Absorbance readings repeat only if the cuvette stands in the same place each time. This part pushes it against the front wall of its pocket in a heated aluminium block.

- Cuvette: 12.5 mm square, let down from above. Pocket: 12.8 mm square, 24 mm deep. The light crosses 8.5 mm above the pocket's floor.
- The pocket's rear wall is 3 mm thick. A slot 5 mm wide goes through it, from 7 to 22 mm below the block's top.
- An M2.5 threaded hole is in the block's rear face, 4 mm below the top, above the slot. Its screw's head is 4.5 mm across. Nothing may rise past the block's top.
- Push: at least 1 N, to hold the cuvette while its contents are stirred. Sliding it in or out must take under 5 N.
- It must not catch or scratch the cuvette in either direction.
- It works at 37 °C, among occasional drips of water or ethanol.
- Yearly need: 3,000.

A leaf outside the block, reaching in through the slot, takes no room from the pocket. It is 0.3 mm stainless spring strip, 4.4 mm wide, with 0.3 mm to spare on each side of the slot.

From its screwed end it lies flat on the block, then ramps inward at 26.5° to a rounded nose and turns back out. The cuvette's lower edge meets the ramp, and the strip's cut end stays behind the pocket wall, where it can't scratch.

The nose stands 0.83 mm into the empty pocket. A seated cuvette pushes it back 0.53 mm. With 10.7 mm from the screw head's edge to the nose, the force is 3 × 190,000 × 0.0099 × 0.53/10.7³ = 2.4 N. Friction on two faces at 0.2 is then about 1 N. The stress at the screw head is 2.4 × 10.7/0.066 = 390 MPa, low for spring-hard 301.

The ramp's angle leaves the push something to spare for forming: a ramp bent 1° flat lowers the nose by 0.14 mm and still leaves 1.8 N. A 25° ramp would push with 1.4 N, but with only about 0.7 N if bent 1° flat, under the 1 N needed.

The nose presses 7 mm above the floor, close to the light's height. The blank is laser-cut, tumbled to smooth its long edges, which rub the cuvette at the nose, then formed in a small press tool.

CAD program (CadQuery, mm):

```python
"""Cuvette spring. Lies along x from its screwed end.

In place, x runs down from 1 mm below the block's top and z points into the pocket, so the flat's top face lies on the block.
"""

from math import cos, radians, sin
import cadquery as cq

LEAF_T = 0.3
LEAF_W = 4.4
LEAF_FLAT, LEAF_RAMP, LEAF_TAIL, LEAF_ANGLE, LEAF_R, LEAF_HOLE = 7.5, 7.8, 2.5, 26.5, 1.5, 3

slope, r = radians(LEAF_ANGLE), LEAF_R + LEAF_T
piece = (
    cq.Workplane("XZ")
    # underside, from the screwed end to the tail
    .hLine(LEAF_FLAT)
    .tangentArcPoint((r * sin(slope), r * (1 - cos(slope))))
    .polarLine(LEAF_RAMP, LEAF_ANGLE)
    .tangentArcPoint((2 * LEAF_R * sin(slope), 0))
    .polarLine(LEAF_TAIL, -LEAF_ANGLE)
    # tail end, then back along the top
    .polarLine(LEAF_T, 90 - LEAF_ANGLE)
    .polarLine(LEAF_TAIL, 180 - LEAF_ANGLE)
    .tangentArcPoint((-2 * r * sin(slope), 0))
    .polarLine(LEAF_RAMP, 180 + LEAF_ANGLE)
    .tangentArcPoint((-LEAF_R * sin(slope), -LEAF_R * (1 - cos(slope))))
    .hLine(-LEAF_FLAT)
    .close()
    .extrude(LEAF_W / 2, both=True)
)
hole = cq.Workplane("XY").center(LEAF_HOLE, 0).circle(2.6 / 2).extrude(LEAF_T)

result = piece.cut(hole)
```
